The middle housing of an 80 mm servo motor holds the wound stator, carries its heat away and joins the two end castings, 89 mm apart. Measured from its front end and the axis, the steel core is 75.09 mm across and lies from 20.5 to 70.5 mm; the end castings enter 4.5 mm with registers of 73.96 mm in front and 74.96 mm behind, each with an O-ring, and four M4 screws hold each at (-21.5, 35.3) and its quarter turns. Outside, 8.5 mm screw heads must pass along the diagonals at radius 45. On top, 40 mm above the axis, sits a cable cap with M3 screws at x = ±13.1, 73.5 mm back, an M3 earth screw at x = -11.3, 82.8 mm back, and a wire grommet of 17.4 by 5.4 mm at x = 3.5, 80.5 mm back. Peak torque is 7.1 N m, the metal may reach 100 °C, and 20,000 are needed a year.

The section is the same from end to end, so I extrude it in 6063-T6, saw it to 89 mm and bore it. The cross-shaped outline has R8 hollows on the diagonals, which clear the screw heads by about 0.7 mm. Eight 3.3 mm holes come with the profile. That is the core size for M4, so four of them are only tapped, 13 mm deep at each end.

The extruded bore of 73 mm leaves stock for two turned bores: 74 mm in front and 75 mm behind. Their step at 20.5 mm is the stop for the core. The frame is shrunk on with 0.09 mm of interference, which holds the core while the motor is cool. From 20 to 100 °C the aluminium outgrows the steel by about 75 x 80 x 0.0000114 = 0.07 mm. The 0.02 mm that is left can be used up by the tolerances of bore and core, so retaining compound must go between them as well. Peak torque asks little of it: 7100 / 37.5 = 189 N round the whole core, or 0.016 N/mm² over its 11,800 mm².

Behind the step the wall is 2.5 mm at the middle of each flat. The window and the three M3 holes on top all lie behind the core, so drills and wires miss it.

CAD program (CadQuery, mm):

```python
"""Frame.

z runs back from the frame's front end, y is up, and x points right as seen from behind.
The constants that end in _Z, and the z in EARTH, count from the motor's mounting face, 9.5 mm ahead of that end.
"""

import math
import cadquery as cq

SQUARE = 80
HALF = SQUARE / 2
LOBE = 26  # half width of each flat side
LOBE_R = 3.5
HOLLOW_R = 8  # the corner hollows give room to M5 mounting bolts
TIE = (-21.5, 35.3)  # one of the four M4 screws at each end of the frame
TIE_THREAD = 13
LEAD_IN = 0.5
FRAME_Z, FRAME_L = 9.5, 89
RIB_FROM, RIB_PITCH, RIB_COUNT, RIB_DEPTH = 15.2, 1.1, 6, 0.1
FRONT_BORE, REAR_BORE = 74, 75
PORT_D = 3.3  # extruded holes, at the core size of M4
WINDOW_W, WINDOW_L, WINDOW_R, WINDOW_X, WINDOW_Z = 17.4, 5.4, 2.2, 3.5, 90  # way for the wires
EARTH = (-11.3, 92.3)  # x and z of the earth screw
STACK_Z = 30
CAP_Z = 71
CAP_SCREW = (13.1, 12)


def turned(point, angle):
    c, s = math.cos(math.radians(angle)), math.sin(math.radians(angle))
    return (point[0] * c - point[1] * s, point[0] * s + point[1] * c)


def fourfold(point):
    return [turned(point, 90 * k) for k in range(4)]


TIES = fourfold(TIE)
LOBES = TIES + fourfold((-TIE[0], TIE[1]))
CAP_SCREWS = [(side * CAP_SCREW[0], CAP_SCREW[1]) for side in (-1, 1)]

FRAME_BORE = [(REAR_BORE / 2 + LEAD_IN, FRAME_L), (REAR_BORE / 2, FRAME_L - 1), (REAR_BORE / 2, STACK_Z - FRAME_Z), (FRONT_BORE / 2, STACK_Z - FRAME_Z),
              (FRONT_BORE / 2, 1), (FRONT_BORE / 2 + LEAD_IN, 0)]
FRAME_TOP_HOLES = [(x, CAP_Z + y - FRAME_Z) for x, y in CAP_SCREWS] + [(EARTH[0], EARTH[1] - FRAME_Z)]

# each rounded corner: where its arc starts and ends
CORNER = [
    ((HALF, LOBE - LOBE_R), (HALF - LOBE_R, LOBE)),
    ((LOBE + HOLLOW_R, LOBE), (LOBE, LOBE + HOLLOW_R)),
    ((LOBE, HALF - LOBE_R), (LOBE - LOBE_R, HALF)),
]


def rib_band(start):
    """Ends of the arcs in a band of fine, rounded ribs that starts at y = start."""
    waves = [(HALF - RIB_DEPTH / 2, start + RIB_PITCH * (k / 2 - 0.25)) for k in range(1, 2 * RIB_COUNT + 1)]
    return waves + [(HALF, start + RIB_PITCH * RIB_COUNT)]


def frame_profile():
    """The outline with four flat sides and four hollow corners, ribbed left and right."""
    profile = cq.Workplane("XY").moveTo(HALF, LOBE_R - LOBE)
    for angle in (0, 180):
        for start in (-RIB_FROM - RIB_PITCH * RIB_COUNT, RIB_FROM):
            profile = profile.lineTo(*turned((HALF, start), angle))
            for point in rib_band(start):
                profile = profile.tangentArcPoint(turned(point, angle), relative=False)
        for quarter in (angle, angle + 90):
            for arc_start, arc_end in CORNER:
                profile = profile.lineTo(*turned(arc_start, quarter))
                profile = profile.tangentArcPoint(turned(arc_end, quarter), relative=False)
    return profile.close()


bore = (
    cq.Workplane("XZ")
    .polyline([(0, FRAME_L), *FRAME_BORE, (0, 0)])
    .close()
    .revolve(360, (0, 0, 0), (0, 1, 0))
)
ports = cq.Workplane("XY").pushPoints(LOBES).circle(PORT_D / 2).extrude(FRAME_L)
frame = frame_profile().extrude(FRAME_L).cut(bore).cut(ports)

for z in (0, FRAME_L - TIE_THREAD):
    frame = frame.cut(cq.Workplane("XY", origin=(0, 0, z)).pushPoints(TIES).circle(2).extrude(TIE_THREAD))

top = cq.Workplane("XZ", origin=(0, HALF, 0))
window = (
    top.center(WINDOW_X, WINDOW_Z - FRAME_Z)
    .rect(WINDOW_W, WINDOW_L)
    .extrude(8)
    .edges("|Y")
    .fillet(WINDOW_R)
)
top_holes = (
    cq.Workplane("XZ", origin=(0, HALF, 0))
    .pushPoints(FRAME_TOP_HOLES)
    .circle(1.5)
    .extrude(8)
)
frame = frame.cut(window).cut(top_holes)

result = frame
```
